We need a return spring for a small light-tight door; two of them share the work, so 800 a year. In use the door turns 82 degrees outward and down about a fixed 2 mm pin. It weighs 1.4 N, centred 20 mm from the pin's axis, and the springs must lift it from fully open.

Measure from the pin's axis with the door shut. The frame has a 1 mm hole that runs straight back, 1.9 mm above the axis, from 4.5 to 10.5 mm behind it. The door has a 1 mm hole that runs upward, 1.9 mm behind the axis, from 3 to 10.5 mm above it. The two holes are 7.1 mm apart along the pin; seen from in front, the frame's is the left one at both springs. Between them the door has a notch 9 mm wide, clear to 3 mm from the axis. Indoor air, wiped with ethanol now and then.

Open, the door's weight makes 1.4 x 20 = 28 N mm, so each spring must give at least 14 N mm there. A torsion coil round the pin fits the notch and needs no other anchor than the two holes.

The wire is 0.6 mm stainless spring steel on a mean diameter of 3.8 mm, which leaves 3.2 mm inside for the 2 mm pin. With the door open it has 11 turns. The rate is E d^4 / (64 D n), about 0.16 N mm a degree. The free angle must lie some 110 degrees back from the open position: at 90 the springs would just hold the open door, but fall short of its weight halfway up. Open, each spring then gives about 18 N mm, and the wire sees 960 MPa on the inside of its coils: 850 from plain bending, times 1.13 for the curve.

Opening winds the coil up. The pitch of 0.65 mm leaves a small gap between turns, and the coil is 7.7 mm long over the wire, inside the 9 mm notch. Both legs are straight and 9 mm long, so they slip into their holes without hooks.

The model, in build123d:

```python
"""Flap spring, drawn wound up, as it sits with the flap (the door) open. It is coiled with its moving leg 110 degrees further back.

The origin lies on the pin's axis, midway between the two holes; x runs along the pin, y back and z up.
"""

import math
from build123d import *

UP = (0, 0, 1)
BACK = (0, 1, 0)
RIGHT = (1, 0, 0)
FLAP_Z = 68.3
FLAP_L = 43
FLAP_T = 6
COIL_R = 1.9
COIL_WIRE = 0.6
COIL_PITCH = 0.65
COIL_TURNS = 11
COIL_LEG = 9
CARRIER_Z = 77
FLAP_OPEN = math.degrees(math.acos((CARRIER_Z - FLAP_Z) / math.hypot(FLAP_L, FLAP_T / 2)) + math.atan2(FLAP_T / 2, FLAP_L))  # the open door's tip then touches the underside of the plate carrier, 8.7 above the pin's axis
COIL_ANGLE = 360 * COIL_TURNS - 90 + FLAP_OPEN


def coil_ends(x):
    """Where the fixed and the moving end of a flap spring lie along the hinge."""
    length = COIL_PITCH * COIL_ANGLE / 360
    return x - length / 2, x + length / 2


start, end = coil_ends(0)
coil = Location(Plane((start, 0, 0), x_dir=UP, z_dir=RIGHT)) * Helix(COIL_PITCH, end - start, COIL_R)
with BuildPart() as spring:
    with BuildLine() as wire:
        Line(coil @ 0 + Vector(BACK) * COIL_LEG, coil @ 0)
        add(coil)
        Line(coil @ 1, coil @ 1 + Vector(UP).rotate(Axis.X, FLAP_OPEN) * COIL_LEG)
    with BuildSketch(Plane(wire.wire() @ 0, z_dir=wire.wire() % 0)):
        Circle(COIL_WIRE / 2)
    sweep(path=wire.wire(), is_frenet=True)

result = spring.part
```
